- Carries a generator's magnet bell and fan on the crankshaft of a small petrol engine.
- Datum: the large end of the shaft's taper; distances run outward.
- Shaft: tapers 1 in 10, from 12 mm to 10 mm at 20 mm. Its end has an M6 thread. A 3 mm wide key stands up to 6.6 mm from the axis.
- Bell: seats at 19 mm, has an 18.04 mm bore, is 3.5 mm thick, and takes four M4 screws on a 30 mm circle. The fan follows it on the same bore and screws.
- A fixed winding surrounds the hub, with a 47 mm bore that ends at 15 mm.
- A 15 mm washer under a class 12.9 M6 screw may press with 12 kN.
- 12,000 rpm; firing peaks of 15 N m; a warm engine.
- 60 a year.

The taper should carry the torque and the key only set the position. Drawn on with 12 kN at a friction of 0.12, the cone presses with 12 / (0.05 + 0.12) = 71 kN. On a mean radius of 5.5 mm it grips with over 45 N m, three times the firing peaks.

That force spreads over the about 600 mm² that the keyway leaves, or 118 MPa, and stretches the thin outer end to about 220 MPa before the keyway's notch is counted. So I use aluminium 7075-T6, not 6061.

The hub is turned and taper-bored in bar, then broached 3.04 mm wide for the key. It starts 1 mm from the taper's large end and ends at 25 mm, 5 mm past the shaft, so the washer bears on the hub.

An 18 mm spigot, 6 mm long, centres the bell and then the fan. The flange is 38 mm across, 4.5 mm clear of the winding, and 6 mm thick for the M4 threads.

The model, in OpenSCAD:

```openscad
// Generator hub. Along Z, outward from its inner end, which lies 1 mm outward of the taper's large end. PTO, HUB_START, HUB_FLANGE, HUB_END and the key's place count from the crankshaft's middle, 47 mm inward of the taper's large end. Its screw draws it up the taper with 12 kN, and it then grips with 45 N m, against firing peaks of 15

$fn = 96;
eps = 0.01;

// a taper of 1 in 10 with a DIN 6885 key: width, length, place
CRANK_D = 12;
PTO_D = 10;
PTO = [47, 67];
KEY = [3, 12, 57];
KEY_FLOOR = 3.6;
KEY_PLAY = 0.04;
HUB_FLANGE = [60, 66];
HUB_PCD = 30;
HUB_PILOT = 18;
HUB_START = 48;
HUB_END = 72;
HUB_SIZES = [24, 38];
HUB_TAPER = PTO[1] + 1 - HUB_START;
KEY_WAY = KEY_FLOOR + KEY[0] + 0.2;
HUB_BORES = [for (y = [HUB_START, HUB_START + HUB_TAPER])
    CRANK_D - (CRANK_D - PTO_D) * (y - PTO[0]) / (PTO[1] - PTO[0])];

flange = HUB_FLANGE[0] - HUB_START;
face = HUB_FLANGE[1] - HUB_START;
end = HUB_END - HUB_START;
body = HUB_SIZES[0] / 2;
rim = HUB_SIZES[1] / 2;
wide = HUB_BORES[0] / 2;
narrow = HUB_BORES[1] / 2;

module ring(radius, count, start = 0) {
    for (k = [0 : count - 1])
        rotate([0, 0, start + 360 * k / count])
            translate([radius, 0, 0])
                children();
}

// A solid of revolution about Z from (radius, z) corners.
module turned(profile) {
    rotate_extrude()
        polygon(profile);
}

module hub() {
    difference() {
        turned([
            [wide, 0],
            [body - 0.5, 0],
            [body, 0.5],
            [body, flange],
            [rim, flange],
            [rim, face],
            [HUB_PILOT / 2, face],
            [HUB_PILOT / 2, end - 0.5],
            [HUB_PILOT / 2 - 0.5, end],
            [narrow, end],
            [narrow, HUB_TAPER]
        ]);

        // keyway
        translate([0, -(KEY[0] + KEY_PLAY) / 2, -eps])
            cube([KEY_WAY, KEY[0] + KEY_PLAY, end + 2 * eps]);

        // flange holes
        ring(HUB_PCD / 2, 4, 45)
            translate([0, 0, flange - eps])
                cylinder(d = 4, h = face - flange + 2 * eps);
    }
}

hub();
```
